The arms of a toy quadcopter carry lights that shine at the ground. This part closes a short stretch of an arm's lead channel, holds the light and lets it through. The channel is open below, 4.1 mm wide at its mouth where the light sits, and 4.5 mm deep. Toward the rotor it narrows by 0.14 mm per millimetre of its length. Each side wall has a notch 1.9 mm long whose lower edge is 1.6 mm above the mouth.

The light is a pre-wired LED of 2 by 1.25 by 0.8 mm, fed from above. Two motor leads, 0.6 mm thick, run through the channel over it and must stay in. Nothing may stand out below the arm. It must come out without tools when a motor is changed. Four per craft make 400,000 a year.

A clear TPE does three things here: it passes light, grips the LED and bends enough to snap in without a separate clip. It is injection moulded.

The body is a plug 4.4 mm long and 1.7 mm thick that lies flush in the channel's mouth and fits it closely. A pocket 0.1 mm smaller than the LED each way holds it by friction, with 0.9 mm of clear material below it.

Two ears rise from the plug and reach 0.5 mm further out, into the notches. Their outsides slope, so they are squeezed and bent inward as the lens is pushed up, then spring out 0.1 mm above the notches' lower edges, which catch them. Within that play the plug's close fit keeps it flush. Being soft, they let go again when a fingernail pulls. The 2.3 mm gap between the ears lets the two motor leads pass side by side.

The model, in CadQuery:

```python
"""Lamp lens. A soft clear plug, flush in the arm's channel. It grips the LED and keeps the leads in; a fingernail pulls it out."""

import cadquery as cq

WALL = 1
DRAFT = 1
FRAME_Z = 17
ARM_TOP = 22.5
ARM_ROOT = (8, 4.8)
ARM_TIP = (39.5, 2.6)
LAMP_AT, LENS_L, LENS_T, LED_SIZE, LED_GRIP = 32.6, 4.4, 1.7, (2, 1.25, 0.8), 0.1
EAR_L, EAR_OUT, LENS_GAP = 1.6, 0.5, 2.3  # the lens's ears catch in notches of the arm, and the motor leads pass between them


def arm_half(r):
    """Half an arm's width at that radius."""
    (root, wide), (tip, narrow) = ARM_ROOT, ARM_TIP
    return wide + (narrow - wide) * (r - root) / (tip - root)


def arm_plan(r0, r1, inset=0):
    return [(r, way * (arm_half(r) - inset)) for r, way in ((r0, -1), (r1, -1), (r1, 1), (r0, 1))]


(length, width, high), side, web = LED_SIZE, arm_half(LAMP_AT) - WALL - 0.15, ARM_TOP - WALL - FRAME_Z

plug = (
    cq.Workplane("XY")
    .polyline(arm_plan(LAMP_AT - LENS_L / 2, LAMP_AT + LENS_L / 2, WALL + 0.05))
    .close()
    .extrude(LENS_T, taper=DRAFT)
    .mirror("XY")
    .translate((-LAMP_AT, 0, LENS_T))
)
ear = (
    cq.Workplane("YZ")
    .polyline([
        (LENS_GAP / 2, LENS_T),
        (side + 0.1 + EAR_OUT, LENS_T),
        (side + 0.1 + EAR_OUT, LENS_T + 0.4),
        (side - 0.15, web),
        (LENS_GAP / 2 + 0.05, web),
    ])
    .close()
    .extrude(EAR_L / 2, both=True)
)
led = (
    cq.Workplane("XY")
    .workplane(offset=LENS_T)
    .rect(length - LED_GRIP, width - LED_GRIP)
    .extrude(-high)
)

result = plug.union(ear).union(ear.mirror("XZ")).cut(led)
```
